The tilting part of a robot's wrist. It holds the motor that turns the tool.

Datum: where tilt axis (y, left) and tool axis (x, forward) cross.

- Left: gearbox output at y 28, with eight M3 on a 26 circle, a 12 mm pilot, and a 3 mm dowel on a 29 circle, halfway between two screws, at x −13.4, z −5.5. The screws go in from the right.
- Right: carries a seal sleeve, bore 40 and 9 long, and a cable coil's hub, 33.8 across, with a 3.8 mm key at the top.
- Front: an adapter, 62 mm across, seats at x 40, with a 51 mm spigot 1.5 long and eight M3 on a 55 circle, at 30, 70, 110, 150, 210, 250, 290 and 330° from y.
- The motor is 38 square and reaches back to x −51.5. Its leads leave through the right side.
- Fixed fork faces at y ±29, out to radius 40 round the tilt axis; behind, keep within radius 62 of the tilt axis.
- Tilts ±130°. 320 N at x 82; 29 N m peak about y.
- Dusty; 2,000 a year.

The motor runs straight through the tilt axis, so this is a thin box round it, held on its left side alone. Light weight matters at the end of an arm: A356, gravity die cast round a sand core that forms the motor's room.

The sides are machined to y ±28, 1 mm off the fork. The room is 43 mm square round the motor and leaves 6.5 mm side walls, or 3.5 along a groove for the leads on the right. It narrows at the rear, so the outer corners can be round; they swing at radius 60.1.

On the left, a 4.5 mm wall takes the gearbox screws. With 3.7 kN each, friction holds 8 × 3.7 × 0.15 × 13 = 58 N m, twice the peak.

On the right, a hub runs out to y −37: 40 mm outside for the sleeve, 34 inside. That bore passes screws and driver to the left wall, then the leads, and has a keyway for the coil. The nose's spigot bore is 1.8 deep, so the adapter rests on the face alone.

One gap depends on the adapter. Fully round, it stands 3 mm out past each side, and its rear edge, at x 40, runs on the edge of the fork's faces, at radius 40, with no clearance. So its designer is asked for two flats at y ±28, through the whole thickness of its plate. The nose here ends at the same y ±28, so the flats lie in line with the sides, and the adapter too is then 1 mm off the fork. They leave 2.5 mm of metal beside its 3.4 mm screw holes. An adapter without them must not be fitted.

CAD program (CadQuery, mm):

```python
"""Tilt body."""

import math
import cadquery as cq

FLANGE_X = 82
LEAD_IN = 0.5
PIN_FIT = 0.02
CLEAR = {3: 3.4}
TOOL_THICK = 10


def around(d, angles):
    """Points on a circle: so many at even steps, or at the given angles."""
    angles = [360 * k / angles for k in range(angles)] if isinstance(angles, int) else angles
    return [(d / 2 * math.cos(math.radians(a)), d / 2 * math.sin(math.radians(a))) for a in angles]


OUTPUT = {5: 28, 6: FLANGE_X - TOOL_THICK}  # each reducer's output face, along its axis
SHOULDER = 15 + 9 + 8  # reducer 6's body and flange, and the plate of its adapter
SPIGOT_D, SPIGOT = 51, 1.5
NOSE_BOLTS = around(55, (30, 70, 110, 150, 210, 250, 290, 330))
OUT_BOLTS, OUT_BORE = around(26, 8), 12
DOWEL = (3, 29, 22.5)  # in the output: diameter, circle, angle

ZERO_MARK_D, NOTCH = 3, 6
COIL_KEY = (4, 18.5, 6)
TILT_SIDE = [(0, 0, 34), (-45, 14, 13), (-45, -14, 13)]
TILT_NOSE, TILT_HUB, TILT_WALL = (64, 62), (40, 34, 37), 4.5  # hub: outside, bore, y
NOSE_RELIEF = 0.3  # under the spigot of motor 6's adapter, which bears on the nose's face alone
TILT_CAVITY, TILT_MOUTH = [(-53.5, 38, 28), (-40, 43, 43)], (40, 4, 11)  # cored: from x, width, height; milled round the motor's flange: side, corner, depth

NOSE_X = OUTPUT[6] - SHOULDER
TILT_SEAT_Y = OUTPUT[5] - TILT_WALL


def outline(circles, y, inset=0):
    """A side outline at y, drawn like a belt round circles (x, z, radius)."""
    count, edges = len(circles), []
    heads = [math.atan2(b[1] - a[1], b[0] - a[0]) + math.asin((a[2] - b[2]) / math.dist(a[:2], b[:2])) for a, b in zip(circles, circles[1:] + circles[:1])]

    def point(k, head):
        x, z, r = circles[k % count]
        return cq.Vector(x + (r - inset) * math.sin(head), y, z - (r - inset) * math.cos(head))

    for k in range(count):
        turn = (heads[k] - heads[k - 1]) % math.tau
        edges.append(cq.Edge.makeThreePointArc(point(k, heads[k - 1]), point(k, heads[k - 1] + turn / 2), point(k, heads[k])))
        edges.append(cq.Edge.makeLine(point(k, heads[k]), point(k + 1, heads[k])))
    return cq.Wire.assembleEdges(edges)


def slab(circles, steps):
    """A body lofted across the robot through one outline, set in by each step (y, inset)."""
    return cq.Solid.makeLoft([outline(circles, y, inset) for y, inset in steps], True)


def room(x0, x1, w, h, r, y=0):
    """A rounded room along x."""
    return cq.Workplane("YZ", origin=(x0, y, 0)).rect(w, h).extrude(x1 - x0).edges("|X").fillet(r)


# the outside, faced at the nose and on both sides
half, edge = OUTPUT[5] + 3, OUTPUT[5] - 1.5
tilt = (
    cq.Workplane(obj=slab(TILT_SIDE, [(-half, 4), (-edge, 0.8), (0, 0), (edge, 0.8), (half, 4)]))
    .union(cq.Solid.makeCone(TILT_NOSE[0] / 2, TILT_NOSE[1] / 2, NOSE_X - 3, cq.Vector(8, 0, 0), cq.Vector(1, 0, 0)))
    .intersect(cq.Workplane("XY").box(200, 2 * OUTPUT[5], 200).translate((NOSE_X - 100, 0, 0)))
)

# Wide round motor 6, and with a way for its leads all along its right side
(rear, *narrow), (middle, *wide) = TILT_CAVITY
mouth = NOSE_X - TILT_MOUTH[2]
cavity = (
    room(rear, middle, *narrow, 5)
    .union(room(middle, mouth + 1, *wide, 5))
    .union(room(rear + 2, NOSE_X, 10, 11, 3, y=-19.5))
)
tilt = tilt.cut(cavity).cut(room(mouth, NOSE_X, TILT_MOUTH[0], TILT_MOUTH[0], TILT_MOUTH[1]))

# the seat of the adapter's spigot, and the tapped holes round it
r, floor = SPIGOT_D / 2, NOSE_X - SPIGOT - NOSE_RELIEF
seat = (
    cq.Workplane("XY")
    .polyline([(floor, 0), (floor, r), (NOSE_X - LEAD_IN, r), (NOSE_X, r + LEAD_IN), (NOSE_X, 0)])
    .close()
    .revolve(360, (0, 0, 0), (1, 0, 0))
)
nose = cq.Workplane("YZ", origin=(NOSE_X, 0, 0)).pushPoints(NOSE_BOLTS)
tilt = tilt.cut(seat).cut(nose.circle(3 / 2).extrude(-8.5)).cut(nose.circle(2.5 / 2).extrude(-9.5))

# the bore across, and the hub on the right side with its keyway
bore = cq.Workplane("XZ", origin=(0, TILT_SEAT_Y, 0)).circle(TILT_HUB[1] / 2).extrude(TILT_SEAT_Y + TILT_HUB[2])
hub = (
    cq.Workplane("XZ", origin=(0, -OUTPUT[5], 0))
    .circle(TILT_HUB[0] / 2)
    .circle(TILT_HUB[1] / 2)
    .extrude(TILT_HUB[2] - OUTPUT[5])
    .faces("<Y")
    .edges()
    .chamfer(LEAD_IN)
)
keyway = (
    cq.Workplane("XZ", origin=(0, COIL_KEY[2] - TILT_HUB[2], COIL_KEY[1] - 3))
    .rect(COIL_KEY[0], 6)
    .extrude(COIL_KEY[2])
    .edges("|Y")
    .fillet(1.6)
)
tilt = tilt.cut(bore).union(hub).cut(keyway)

# the wall that is screwed to reducer 5's output
wall = cq.Workplane("XZ", origin=(0, OUTPUT[5], 0))
dowel = [(-u, -v) for u, v in around(DOWEL[1], [DOWEL[2]])]
tilt = (
    tilt.cut(wall.pushPoints(OUT_BOLTS).circle(CLEAR[3] / 2).extrude(TILT_WALL))
    .cut(wall.circle(OUT_BORE / 2).extrude(TILT_WALL))
    .cut(wall.pushPoints(dowel).circle((DOWEL[0] - PIN_FIT) / 2).extrude(TILT_WALL))
)

# A notch in the edge of a joint's seam. It lines up with the one opposite when the axis stands at zero
zero_mark = (
    cq.Workplane("XZ", origin=(0, OUTPUT[5] + 2, TILT_SIDE[0][2] - 0.6))
    .circle(ZERO_MARK_D / 2)
    .extrude(NOTCH + 2)
)
tilt = tilt.cut(zero_mark)

result = tilt
```
